Output of a robot joint, which also carries three planet gears. Heights are from its front face, angles from x.
- Link: M4 screws on a 23 circle, 90°, 210° and 330°; Ø3 dowel at radius 10, 0°; a second 19.75 from it; Ø12 boss, 2 high.
- Output bearing: 35 bore, inner ring 1.8 to 6.8 and Ø37.7 outside, clamped from behind by an M34 × 0.5 ring 1.5 thick. A fixed Ø38 bore surrounds the front.
- Sun shaft's bearing: 6 × 12 × 4, from 4 to 8. The shaft is pressed in from behind, with its inner ring backed from the front.
- Planets: Ø15.12, on Ø3 × 14 pins at radius 10.8, 30°, 150° and 270°; with washers they fill 8.4 to 15.2.
- Rear plate: seats at 15.2, M2 screws at radius 12.5, 90°, 210° and 330°.
- Loads: 3 N m; 300 N axially; 550 N across the axis; 8 N m of tilt.
- 6,000 a year.

Everything that turns with the link hangs on this piece, so flange and carrier are one part. It is turned from 7075-T6, which suits pressed pins and short threads, and both bearing seats and the M34 thread are cut in one chucking.

The Ø37 face leaves 0.5 to the fixed bore. Behind it the bearing sits on 35.01 against a shoulder at 1.8. A relief groove before the thread lets the lock ring screw right down on the bearing.

The small bearing's seat is 11.99, with a 1.7 thick lip in front. Its Ø9 hole admits a mandrel that backs the inner ring. In front of the lip, the recess for the link's boss is 2.3 deep, which leaves 0.3 under the boss. At 2 deep, just the boss's height, the boss could bottom before the link meets the face.

Three Ø16 rooms are milled for the planets, 0.44 clear all round. What remains is three posts within Ø30, which carry the plate. The pins press 5.5 deep into 2.98 holes that stay blind. For the link there is one reamed dowel hole and, opposite, a slot with 0.5 of travel, so the dowels' spacing needn't match exactly.

The part in CadQuery (millimetres):

```python
"""Output flange."""

from math import cos, radians, sin, tan
import cadquery as cq

EDGE = 0.4  # chamfer on the outer edges
LEAD = 0.3  # lead-in of seats and spigots
SEAT = 0.01  # interference of a ball bearing's ring
PIN_PRESS = 0.02
PITCH = {2: 0.4, 2.5: 0.45, 3: 0.5, 4: 0.7}
DRILL_POINT = 140
REAM_PILOT, REAM_RUN_OUT = 2.8, 0.6
OUTPUT_BEARING = (35, 44, 5)
PILOT_BEARING = (6, 12, 4)  # MR126
NEEDLE_BEARING = (3, 6.5, 6)  # HK0306
OUTPUT_BEARING_Z = 1.8
OUTPUT_BEARING_TOP = OUTPUT_BEARING_Z + OUTPUT_BEARING[2]
PILOT_Z = 4
MODULE = 0.6
SUN_TEETH = 12
PLANET_TEETH = 24
PLANET_R = MODULE * (SUN_TEETH + PLANET_TEETH) / 2
PLANET_ANGLES = (30, 150, 270)
FACE_WIDTH = NEEDLE_BEARING[2]
THRUST_WASHER = (3.1, 8, 0.3)
END_FLOAT = 0.1  # on each side of a planet
CARRIER_FLOOR = 8.4
GEAR_Z = CARRIER_FLOOR + THRUST_WASHER[2] + END_FLOAT
GEAR_TOP = GEAR_Z + FACE_WIDTH
FLANGE_D = 37
LINK_PCD, LINK_THREAD, LINK_DEPTH = 23, 4, 6  # the driven link's three screws
POST_ANGLES = (90, 210, 330)
DOWEL_D, DOWEL_R, DOWEL_DEPTH = 3, 10, 6  # H7, for ISO 2338 pins
SLOT_SPAN, SLOT_TRAVEL = 19.75, 0.5
CENTRING_D, CENTRING_DEPTH = 12, 2.3  # the link's boss is 2 high, and mustn't bottom
FLANGE_LIP_D = 9
POST_D = 30
LOCK_THREAD = 34
LOCK_RELIEF_D, LOCK_RELIEF_W = 33.2, 1.1
PLANET_ROOM_D = 16
POST_TOP = GEAR_TOP + END_FLOAT + THRUST_WASHER[2]
PIN_D = NEEDLE_BEARING[0]
PIN_Z = 2.9
PLATE_SCREW_R = 12.5
PLATE_THREAD = 5.2


def polar(r, angle):
    return r * cos(radians(angle)), r * sin(radians(angle))


def corners(section):
    """(radius, z) round a turned section, which is given as (diameter, z) or (diameter, z, chamfer)."""
    plain = [cq.Vector(p[0] / 2, p[1]) for p in section]
    out = []
    for k, here in enumerate(plain):
        ways = [(plain[k - 1] - here).normalized(), (plain[(k + 1) % len(plain)] - here).normalized()]
        out += [here + way * section[k][2] for way in ways] if len(section[k]) > 2 else [here]
    return [(p.x, p.y) for p in out]


def turned(section):
    return cq.Workplane("XZ").polyline(corners(section)).close().revolve(360, (0, 0, 0), (0, 1, 0))


def point_length(d):
    return d / 2 / tan(radians(DRILL_POINT / 2))


def drill_depth(thread, depth):
    return depth + 1.5 * PITCH[thread] + 0.05


def blind_hole(d, depth, pilot, pilot_depth):
    """A hole down from the origin; under it its pilot drill runs on, and ends in the point."""
    return turned([
        (0, 0), (d, 0), (d, -depth), (pilot, -depth), (pilot, -pilot_depth),
        (0, -pilot_depth - point_length(pilot)),
    ])


def tapped_hole(thread, depth):
    return blind_hole(thread, depth, thread - PITCH[thread], drill_depth(thread, depth))


def reamed_hole(d, depth, pilot=REAM_PILOT):
    return blind_hole(d, depth, pilot, depth + REAM_RUN_OUT)


def upward(hole):
    return hole.rotate((0, 0, 0), (1, 0, 0), 180)


LINK_HOLES = [polar(LINK_PCD / 2, a) for a in POST_ANGLES]
PLATE_HOLES = [polar(PLATE_SCREW_R, a) for a in POST_ANGLES]
PIN_HOLES = [polar(PLANET_R, a) for a in PLANET_ANGLES]


def at_height(holes, z):
    return cq.Workplane("XY", origin=(0, 0, z)).pushPoints(holes)


OUTPUT_SEAT_D = OUTPUT_BEARING[0] + SEAT
PILOT_SEAT_D = PILOT_BEARING[1] - SEAT
OUTPUT_SEAT_TOP = OUTPUT_BEARING_TOP - LOCK_RELIEF_W
FLANGE_SECTION = [
    (CENTRING_D, 0, LEAD), (FLANGE_D, 0, EDGE), (FLANGE_D, OUTPUT_BEARING_Z), (OUTPUT_SEAT_D, OUTPUT_BEARING_Z),
    (OUTPUT_SEAT_D, OUTPUT_SEAT_TOP, LEAD), (LOCK_RELIEF_D, OUTPUT_SEAT_TOP), (LOCK_RELIEF_D, OUTPUT_BEARING_TOP), (LOCK_THREAD, OUTPUT_BEARING_TOP),
    (LOCK_THREAD, CARRIER_FLOOR, LEAD), (POST_D, CARRIER_FLOOR), (POST_D, POST_TOP, LEAD), (PILOT_SEAT_D + 2 * LEAD, POST_TOP),
    (PILOT_SEAT_D + 2 * LEAD, CARRIER_FLOOR), (PILOT_SEAT_D, CARRIER_FLOOR - LEAD), (PILOT_SEAT_D, PILOT_Z), (FLANGE_LIP_D, PILOT_Z),
    (FLANGE_LIP_D, CENTRING_DEPTH), (CENTRING_D, CENTRING_DEPTH),
]

pin_hole = reamed_hole(PIN_D - PIN_PRESS, CARRIER_FLOOR - PIN_Z)
plate_hole = tapped_hole(2, PLATE_THREAD)
link_hole = upward(tapped_hole(LINK_THREAD, LINK_DEPTH))
dowel_hole = upward(reamed_hole(DOWEL_D, DOWEL_DEPTH))
dowel_slot = (
    cq.Workplane("XY")
    .center(DOWEL_R - SLOT_SPAN, 0)
    .slot2D(SLOT_TRAVEL + DOWEL_D, DOWEL_D)
    .extrude(DOWEL_DEPTH)
)

flange = (
    turned(FLANGE_SECTION)
    # the planets' rooms leave three posts
    .cut(at_height(PIN_HOLES, CARRIER_FLOOR).circle(PLANET_ROOM_D / 2).extrude(POST_TOP - CARRIER_FLOOR))
    .cut(at_height(PIN_HOLES, CARRIER_FLOOR).eachpoint(pin_hole.val(), True))
    .cut(at_height(PLATE_HOLES, POST_TOP).eachpoint(plate_hole.val(), True))
    .cut(at_height(LINK_HOLES, 0).eachpoint(link_hole.val(), True))
    .cut(dowel_hole.translate((DOWEL_R, 0, 0)))
    .cut(dowel_slot)
)

result = flange
```
